Design the cross rib that carries both the thorax cover and the middle pair of legs on a ladybug robot. It stands at x = 40; y from the centre line, z from the floor, in mm.

- Cover: inner radius 62.5, its underside at z = 75.5 in the middle, sloping 12 degrees along the body; 1.5 thick, with slots 7 long at y = ±38.
- Legs: soft, 1.5 thick, slots 3 x 7 centred at y = ±54, z = 46.7, drooping 12 degrees outward. Their pads reach 6.5 inward from there.
- Base: z = 44 to 47, edge at y = ±41.5, mortises 5.3 x 3.3 at y = ±35.
- Spine: 3 thick, at y = 0, slotted from below by 14.1.
- Three 1 mm leads a side pass on the base at y = 7 to 10.
- A finger may press on a leg with 3 N.
- 1,500 a year, no glue.

One flat piece of 3 mm MDF, cut by laser, can hold cover and legs together, so the legs need no brackets of their own.

The arch follows the cover to y = ±46. Beyond it the rib drops to a sloping seat for each leg, 12.5 mm long at 12 degrees. The seats lie about level with the base, so each bracket hangs down outside the base's edge with 0.3 mm of play. It is 5 mm deep at its outer end and about 7.6 at the inner end of the seat. A soft leg folds under a finger, so the 3 N comes on the seat's outer end at most, and gives 3 x 12.2 / (3 x 7.6²/6) = 1.3 MPa at the inner end.

Barbed tabs, 7 mm wide and 8.6 over the barbs, hold the cover and the legs. Two tenons locate the rib, a half lap from above takes the spine, and ways 7 x 6 mm pass the leads.

CAD program (CadQuery, mm):

```python
"""Thorax rib."""

import math
import cadquery as cq

SHEET = 3  # MDF
FOAM = 1.5  # EVA
PLAY = 0.3  # of a tenon in its mortise
LEAD_IN = 0.8  # of tenons and half laps
BASE_Z = 44  # its underside
DECK = BASE_Z + SHEET
BASE_HALF = 41.5
TENON_W, TENON_L = 5, SHEET - PLAY  # no tenon stands proud
TENON_Y = 35
WAY_Y, WAY_W, WAY_H = 8.5, 7, 6  # cable ways through the ribs
TAB_W, TAB_HEAD, BARB = 7, 2.6, 0.8  # the foam's slots have no play, and stretch over the barbs
PINCH = 0.4  # the barbs squeeze the foam onto its seat
THORAX_TAB_Y = 38
# The cover's outer face follows a cylinder that crosses the centre plane at this height and rises forward by pitch degrees
THORAX_Z, THORAX_RADIUS, THORAX_PITCH = 77, 64, -12
MIDDLE_SEAT = (54, 46.7, 12)
LEG_PAD = 6.5  # inward from the slot
SEAT_OUT = 5.5
SEAT_DEPTH = 5


def cos(degrees):
    return math.cos(math.radians(degrees))


def sin(degrees):
    return math.sin(math.radians(degrees))


def tan(degrees):
    return math.tan(math.radians(degrees))


def tab(y, z, turn, lean=0):
    """A barbed tab that stands at (y, z), turned clockwise, and passes foam which leans across it."""
    neck = FOAM / cos(lean) + SHEET * tan(lean) - PINCH
    half = [(TAB_W / 2, -2), (TAB_W / 2, neck), (TAB_W / 2 + BARB, neck), (TAB_W / 2 - BARB, neck + TAB_HEAD)]
    points = half + [(-a, b) for a, b in reversed(half)]
    profile = cq.Sketch().polygon([*points, points[0]]).vertices(">Y").fillet(1.5)
    return (
        cq.Workplane("XY")
        .placeSketch(profile)
        .extrude(SHEET)
        .rotate((0, 0, 0), (0, 0, 1), -turn)
        .translate((y, z, 0))
    )


def rib_top(y):
    """Where the rib meets its cover."""
    rise = math.sqrt((THORAX_RADIUS - FOAM) ** 2 - y**2) - THORAX_RADIUS
    return THORAX_Z - SHEET / 2 * abs(tan(THORAX_PITCH)) + rise / cos(THORAX_PITCH) - 0.03


# The flank carries a leg; it hooks over the base's edge
seat_y, seat_z, droop = MIDDLE_SEAT
inner, outer = [(seat_y + s * cos(droop), seat_z - s * sin(droop)) for s in (-LEG_PAD - 0.5, SEAT_OUT)]
low, edge = outer[1] - SEAT_DEPTH, BASE_HALF + PLAY
flank = [
    inner,
    outer,
    (outer[0] - SEAT_DEPTH * tan(droop), low),
    (edge + 3, low),
    (edge, BASE_Z + PLAY),
    (edge, DECK),
]
end = inner[0] - 1

# The rib lies flat, with the robot's y as its x and the height as its y
top = rib_top(0)
body = (
    cq.Workplane("XY")
    .moveTo(0, top)
    .threePointArc((end / 2, rib_top(end / 2)), (end, rib_top(end)))
    .polyline([*flank, (0, DECK)], includeCurrent=True)
    .close()
    .extrude(SHEET)
)

# Tabs for the cover and the leg
across = THORAX_TAB_Y / (THORAX_RADIUS - FOAM / 2)
up = math.sqrt(1 - across**2)
turn = math.degrees(math.atan2(across, up * cos(THORAX_PITCH)))
lean = math.degrees(math.asin(up * abs(sin(THORAX_PITCH))))
cover_tab = tab(THORAX_TAB_Y, rib_top(THORAX_TAB_Y), turn, lean)
leg_tab = tab(seat_y, seat_z, droop)

tenon = (
    cq.Workplane("XY")
    .moveTo(TENON_Y, DECK + (FOAM - TENON_L) / 2)
    .rect(TENON_W, FOAM + TENON_L)
    .extrude(SHEET)
    .edges("|Z and <Y")
    .chamfer(LEAD_IN)
)
cable_way = cq.Workplane("XY").moveTo(WAY_Y, DECK).slot2D(2 * WAY_H, WAY_W, 90).extrude(SHEET)

# The spine and the rib are each slotted through half of the rib's height
depth = (top - DECK) / 2
half, mouth = (SHEET + PLAY) / 2, (SHEET + PLAY) / 2 + LEAD_IN
lap_side = [(half, top - depth), (half, top - LEAD_IN), (mouth, top), (mouth, top + 1)]
half_lap = (
    cq.Workplane("XY")
    .polyline(lap_side + [(-a, b) for a, b in reversed(lap_side)])
    .close()
    .extrude(SHEET)
)

result = (
    body.union(cover_tab)
    .union(leg_tab)
    .union(tenon)
    .cut(cable_way)
    .mirror("YZ", union=True)
    .cut(half_lap)
)
```
